Over the middle joint of a finger and the end joint of the thumb, a powered glove needs short links that hang on one another and curl when a 2 mm rod is pushed through them. Pitch 8 mm; each hinge turns from straight to a stop at 29° and has 0.5 mm of slack lengthwise. Measured from the link's rear joint plane (x) and upward from the finger (z), the rod's centre is at z = 8.3. A neighbour's tongue comes in from behind: 6.5 long, 4 wide, up to z = 10.3, with R 1.8 hooks at x = 4.6 (joint closed), z = 1.8, spanning 7 mm. The neighbour in front accepts that tongue too. The links sit in a silicone channel, 13.1 wide with its floor at z = -0.5, which has side pockets at x = 5.9, 3.4 long, 1 high and 1.8 deep. Pull along the row: up to 132 N per grip, for 164,000 grips, in sweat. Quantity: 1,350 a year.

The link has to be small, yet its hooks carry the full pull. I make it 13 mm wide and 11.5 high over the datum, and sinter it in PA12, since its seats and bore can't be drawn from a simple mould.

Each hook overlaps its seat by 1.2 mm: 132 / (2 x 1.2 x 2.26) = 24 MPa. This is the figure to prove by a life test. The cheeks outside the hooks are 2.8 mm thick. What remains for the tongue is 4 mm, or 0.8 mm of wall on each side of the 2.4 mm rod bore.

The rod passes 6.5 mm above the hooks, which is its lever for curling the finger. Ribs rise 6.9 mm over the hooks' centres and meet the next link's lip, whose face reaches 5.4 mm over them: that is the 29° stop. A tilt of 11° lets a link drop over its neighbour's hooks. Small wings with eyes anchor it in the channel's pockets.

The model, in CadQuery:

```python
"""Finger link."""

import math
import cadquery as cq

HALF, TOP, PITCH, TILT, SLACK = 6.5, 11.5, 8, 29, 0.5
LIP, CHEEK, HOOK, AXIS, RIB = 2.3, 2.8, 1.2, 1.8, 5.4
CHIN, ENTRY, NOSE, EDGE = 1.4, 11, 6.5, 0.8
PLAY = 0.3
BUTT = 0.1
SOLE = -0.5
HOOD, ROOF_WALL, ROOF_TIP = 0.9, 0.8, 0.4  # wall over the tongue; the tongue's wall over the rod
HOOK_R, HOOK_SEAT, HOOK_TIP, HOOK_PLAY = 1.8, 0.4, 0.3, 0.2  # radius, depth of the seat, full width past the centre, play to the cheek
RIB_CAP, HEEL = 0.8, 0.5  # the rib's ridge, over its stop face; the chamfer on a link's heel, which swings past the link behind it
ROD_BORE = 2.4
WING_L, WING_T, WING_OUT, WING_EYE, WING_AT = 3.4, 1, 1.8, 1, 2.1  # WING_AT: behind a link's front face

ROD_Z = TOP - HOOD - PLAY - ROOF_WALL - ROD_BORE / 2
SEAT_X = LIP + HOOK_R
ROD_ARM = ROD_Z - AXIS
NECK = HALF - CHEEK - HOOK_PLAY - HOOK - PLAY  # half the tongue's width


def tan(degrees):
    return math.tan(math.radians(degrees))


def arch(half, top, foot, x=0):
    """Upright sides under a round top."""
    return (
        cq.Workplane("YZ", origin=(x, 0, 0))
        .moveTo(half, top - half)
        .threePointArc((0, top), (-half, top - half))
        .lineTo(-half, foot)
        .lineTo(half, foot)
        .close()
    )


def hook_plan(z, ahead, room=False):
    """The tongue, or the room for it, seen from above at a height: it tapers ahead of the hooks."""
    hook_x = SEAT_X + SLACK + ahead + BUTT * room
    wide = NECK + PLAY + HOOK + HOOK_PLAY * room
    side = [(-1, wide), (hook_x + HOOK_TIP, wide), (hook_x + CHIN, NECK + PLAY * room)]
    points = [(x, -y, z) for x, y in side] + [(x, y, z) for x, y in side[::-1]]
    return cq.Wire.makePolygon(points, close=True)


def prow(room=False):
    """The taper leans forward by the tilt at which a link drops over it. That leaves a thick wall ahead of the seats, and a thick rib above them."""
    heights = (SOLE - 1, AXIS, TOP) if room else (SOLE - 1, TOP)
    leans = [(z - AXIS) * tan(ENTRY) for z in heights]
    plans = [hook_plan(z, max(lean, 0) if room else lean, room) for z, lean in zip(heights, leans)]
    return cq.Workplane(obj=cq.Solid.makeLoft(plans, True))


def stop_face():
    """The foot and the top of the lip's face over the seat, from the hooks' axis. It leans back by what a link tilts past its entry."""
    foot_x = HOOK_SEAT - HOOK_R
    foot_z = math.sqrt(HOOK_R ** 2 - (HOOK_R - HOOK_SEAT) ** 2)
    return (foot_x, foot_z), (foot_x - (RIB - foot_z) * tan(TILT - ENTRY), RIB)


def rib_face():
    """The same on the tongue, which meets it at full tilt."""
    c, s = math.cos(math.radians(TILT)), math.sin(math.radians(TILT))
    return [((x + BUTT / 2) * c + z * s, z * c - (x + BUTT / 2) * s) for x, z in stop_face()]


def pocket():
    """What a link's rear leaves free for the tongue of the link behind it, with a round seat for each hook. It is open below, where they go in."""
    (foot, top), crest = stop_face(), rib_face()[1]
    sole, end, ceiling = SOLE - 1 - AXIS, NOSE + BUTT - SEAT_X, crest[1] + RIB_CAP + PLAY
    seats = (
        cq.Workplane("XZ", origin=(SEAT_X + BUTT / 2, 0, AXIS))
        .circle(HOOK_R + BUTT / 2)
        .extrude(HALF - CHEEK, both=True)
    )
    heel = cq.Workplane("XZ", origin=(0, 0, SOLE)).polygon(4, 2 * HEEL).extrude(HALF, both=True)
    return (
        cq.Workplane("XZ", origin=(SEAT_X, 0, AXIS))
        .polyline([(foot[0], sole), (end, sole), (end, ceiling), (top[0], ceiling), top, foot])
        .close()
        .extrude(HALF - CHEEK, both=True)
        .union(seats)
        .union(arch(NECK + PLAY, TOP - HOOD, SOLE - 1, -1).extrude(NOSE + BUTT + 1))
        .intersect(prow(room=True))
        .union(heel)
    )


def rod_way():
    """Through a tongue. Its floor falls away no faster than the rod bends at full tilt."""
    floor = (PITCH + SLACK) / math.radians(TILT) + ROD_ARM - ROD_BORE / 2
    bend = (
        cq.Workplane("XZ", origin=(0, 0, ROD_Z - ROD_BORE / 2 - BUTT / 2 - floor))
        .circle(floor)
        .extrude(HALF / 2, both=True)
    )
    return arch(ROD_BORE / 2, ROD_Z + ROD_BORE / 2, AXIS).extrude(PITCH).cut(bend)


def tongue():
    """The projection on a link's front face: it covers the gap and guides the pushed rod across it. The rib over each hook meets the next link's lip at full tilt."""
    root, hook_x = BUTT + 0.4, SEAT_X + SLACK
    (foot, crest), end = rib_face(), NOSE - hook_x
    width = NECK + PLAY + HOOK
    roof = (
        arch(NECK, TOP - HOOD - PLAY, SOLE, -root)
        .extrude(NOSE + root)
        .faces(">X")
        .edges("not <Z")
        .chamfer(ROOF_TIP)
    )
    ribs = (
        cq.Workplane("XZ", origin=(hook_x, 0, AXIS))
        .polyline([
            (0, -HOOK_R), (end, -HOOK_R), (end, crest[1]),
            (crest[0] + RIB_CAP, crest[1] + RIB_CAP), crest, foot, (0, 0),
        ])
        .close()
        .extrude(width, both=True)
    )
    return (
        cq.Workplane("XZ", origin=(hook_x, 0, AXIS))
        .circle(HOOK_R)
        .extrude(width, both=True)
        .union(ribs)
        .union(roof)
        .intersect(prow())
        .cut(rod_way())
    )


def wings():
    """A pair of anchors, which lie in the rims of the silicone; silicone adhesive is worked through their eyes."""
    return (
        cq.Workplane("XY", origin=(0, 0, SOLE))
        .moveTo(0, half_way := HALF - 1 + (WING_OUT + 1) / 2)
        .rect(WING_L, WING_OUT + 1)
        .moveTo(0, HALF + WING_EYE / 2 + 0.1)
        .circle(WING_EYE / 2)
        .extrude(WING_T)
        .mirror("XZ", union=True)
    )


def link_body():
    return (
        arch(HALF, TOP, SOLE)
        .extrude(PITCH - BUTT)
        .faces(">X")
        .edges("not <Z")
        .fillet(EDGE)
        .faces("<X")
        .edges("not <Z")
        .fillet(HOOD / 2)
        .union(wings().translate((PITCH - WING_AT, 0, 0)))
        .cut(pocket())
    )


def make_finger_link():
    rod_bore = cq.Workplane("YZ", origin=(0, 0, ROD_Z)).circle(ROD_BORE / 2).extrude(PITCH + BUTT)
    return link_body().union(tongue().translate((PITCH, 0, 0))).cut(rod_bore)


result = make_finger_link()
```
